- The part carries the magnetic flux in the rotor of a two-pole, 50 Hz motor, which gives 13 N·m at 2,900 rpm.
- Stator around it: bore 76 mm, length 130 mm, 24 slots. The ends of rotor and stator are in line.
- Shaft through it: magnetic steel, with a 37.05 mm seat over the full length. It has to take the torque from the core.
- Cage: aluminium is cast through the core to form the rotor's conductors. Its end rings cover both end faces between 42 and 74 mm diameter, and every conductor must run into them.
- The rotor must never touch the stator.
- It works inside a closed, warm motor.
- Quantity: 5,000 a year.

Flux must cross from stator to shaft with little loss, past conductors cast in place. I stack 260 stampings of 0.5 mm electrical steel, interlocked. Thin sheets break up the eddy currents that the stator's slots would drive in solid steel.

- **Outside:** 75.2 mm, which leaves a 0.4 mm air gap. Surface shear is 13/(2π × 0.0376² × 0.13) = 11 kN/m², moderate for such a motor.
- **Slots:** 20 against the stator's 24, so only a few can face each other at once. They twist by 15°, one stator slot pitch, to smooth the torque.
- **Slot shape:** 14 mm deep and narrower toward the shaft, which keeps the teeth about 5 mm wide. A bridge of about 1 mm closes each slot and holds the molten aluminium in.
- **Under the slots:** only 4.1 mm of steel is left. That is enough because the magnetic shaft carries flux too.
- **Bore:** 37 mm, shrunk on the shaft 0.05 mm tight.

The part in CadQuery (millimetres):

```python
"""Rotor core."""

import cadquery as cq

STACK_L = 130
STATOR_BORE = 76
AIR_GAP = 0.4
BARS = 20
BAR_DEPTH = 14
SKEW = 15
ROTOR_BORE = 37
ROTOR_D = STATOR_BORE - 2 * AIR_GAP


def rotor_bars():
    """The skewed bars of the cage, in closed slots."""
    top = ROTOR_D / 2 - 1
    corners = [(top - BAR_DEPTH, -1.1), (top, -3.1), (top, 3.1), (top - BAR_DEPTH, 1.1)]
    profile = cq.Sketch().polygon(corners + corners[:1]).vertices(">X").fillet(2)
    bar = cq.Workplane("XY").placeSketch(profile).twistExtrude(STACK_L, SKEW)
    return [bar.rotate((0, 0, 0), (0, 0, 1), 360 * k / BARS) for k in range(BARS)]


def make_ring(bore, outside, height):
    return cq.Workplane("XY").circle(outside / 2).circle(bore / 2).extrude(height)


core = make_ring(ROTOR_BORE, ROTOR_D, STACK_L)
for bar in rotor_bars():
    core = core.cut(bar)

result = core
```
